Front lower cover of an AGV. It carries the bumper and frames the charging block. Sizes are from the floor and from the centre plane.
- Outer face bowed at a radius of 600; it meets the side covers 172.7 either side of the centre.
- Bottom edge at 25; the shell's lower edge above it is at 243.
- Charging block, fixed to the chassis: 108 wide, 114 high, corners 3, centred at 169. It passes through this cover, which comes off forward without it.
- Bumper rail outside, from 25 to 80: three M5 screws from inside, at 67, in the middle and 120 either side.
- The bumper switch's cable, with a grommet for a hole of 8, passes 30 left of the middle at 62.5.
- Three brackets are welded inside, between 33 and 58, in the middle and 60 either side.
- A trim strip is bonded along the top.
- The bumper can push with 2.9 kN.
- 300 a year.

The bumper's push comes in low, so the cover has to pass it on to the brackets directly behind, not carry it across. A 1.5 mm sheet of DC01 is enough for that, and it takes the brackets' spot welds. It is laser-cut flat with all openings, then rolled to the 600 bow and powder coated with its brackets on.

The window is 110 x 116 with corners of 4: a gap of 1 all round the charging block. The cover can so be drawn off forward while the block stays on the chassis. Above the window a strip of 14 remains, up to the top edge at 241, 2 below the shell.

Three 5.5 holes take the rail's screws and one of 8 the grommet. The ends stop on short straights beyond the bow, with a gap of 0.5 to the side covers. Edges are brushed to a break of 0.3, because hands take hold of them whenever the cover comes off.

The part in FreeCAD (millimetres):

```python
"""Front skirt."""

import FreeCAD as App
import Part
from FreeCAD import Vector
from math import asin, atan2, cos, hypot, sin, sqrt

BODY_X, BODY_Y, BODY_BOW, BODY_CORNER = 300, 215, 600, 55
ROLL_FLAT = 6  # straight between a bow and a corner
GROUND_GAP = 25
WAIST_FRONT = 242
WAIST_GAP = 2
SKIRT_T = 1.5
SEAM = 0.5
BUMPER_H = 55
RAIL_SCREW_Y = 120
RAIL_SCREW_Z = 67
RAIL_CABLE_Y = 30
CHARGE_Z, CHARGE_BLOCK, CHARGE_BACK = 169, (108, 114, 14), -284
CHARGE_CORNER = 3
CHARGE_GAP = 1
EDGE_BREAK = 0.3  # on cut edges that a hand meets: milled on plates, brushed on covers and trims
CLEAR = {3: 3.4, 4: 4.5, 5: 5.5, 6: 6.6, 8: 9, 10: 11}
UP = Vector(0, 0, 1)
BUMPER_Z = GROUND_GAP + BUMPER_H / 2
SKIRT_H = WAIST_FRONT - WAIST_GAP / 2 - GROUND_GAP


def hole_at(y, z, d, reach=8):
    """A cutter for a hole through the front bow, square to the wall."""
    out = Vector(-sqrt(1 - (y / BODY_BOW) ** 2), y / BODY_BOW, 0)
    place = Vector(BODY_BOW - BODY_X, 0, z) + out * BODY_BOW
    return Part.makeCylinder(d / 2, 2 * reach, place - out * reach, out)


def plan_points(side, grow=0):
    """On one side of the front: the end of the bow, and the seam in the middle of the straight."""
    turn = asin((BODY_Y - BODY_CORNER) / hypot(BODY_BOW - BODY_CORNER, ROLL_FLAT)) - atan2(ROLL_FLAT, BODY_BOW - BODY_CORNER)
    out = Vector(-cos(turn), side * sin(turn), 0)
    along = Vector(sin(turn), side * cos(turn), 0)
    bow_end = Vector(BODY_BOW - BODY_X, 0, GROUND_GAP) + out * (BODY_BOW + grow)
    return bow_end, bow_end + along * (ROLL_FLAT / 2 - SEAM / 2)


def end_skirt():
    """The bowed wall, up to the middle of the straights, with its rail holes."""
    outer_left, seam_left = plan_points(1)
    outer_right, seam_right = plan_points(-1)
    inner_left, inner_seam_left = plan_points(1, -SKIRT_T)
    inner_right, inner_seam_right = plan_points(-1, -SKIRT_T)
    edges = [Part.Arc(outer_left, Vector(-BODY_X, 0, GROUND_GAP), outer_right).toShape()]
    edges += Part.makePolygon([outer_right, seam_right, inner_seam_right, inner_right]).Edges
    edges += [Part.Arc(inner_right, Vector(-BODY_X + SKIRT_T, 0, GROUND_GAP), inner_left).toShape()]
    edges += Part.makePolygon([inner_left, inner_seam_left, seam_left, outer_left]).Edges
    wall = Part.Face(Part.Wire(edges)).extrude(UP * SKIRT_H)
    holes = [hole_at(k * RAIL_SCREW_Y, RAIL_SCREW_Z, CLEAR[5]) for k in (-1, 0, 1)]
    holes.append(hole_at(-RAIL_CABLE_Y, BUMPER_Z + 10, 8))
    return wall.cut(holes)


def break_edges(part, size):
    """Chamfers the sheet where its narrow cut faces meet its two skins."""
    bow_end = plan_points(1)[0]
    edges = []
    for e in part.Edges:
        across = e.Length < 1.1 * SKIRT_T
        # the bow runs smoothly into the straight here
        smooth = e.Length > SKIRT_H - 1 and abs(e.CenterOfMass.y) < bow_end.y + 1
        if not across and not smooth:
            edges.append(e)
    return part.makeChamfer(size, edges)


part = end_skirt()

width = CHARGE_BLOCK[0] + 2 * CHARGE_GAP
height = CHARGE_BLOCK[1] + 2 * CHARGE_GAP
opening = Part.makeBox(60, width, height, Vector(CHARGE_BACK - 30, -width / 2, CHARGE_Z - height / 2))
opening = opening.makeFillet(CHARGE_CORNER + CHARGE_GAP, [e for e in opening.Edges if e.BoundBox.XLength > 1])
part = part.cut(opening)

result = break_edges(part, EDGE_BREAK)
Part.show(result)
```
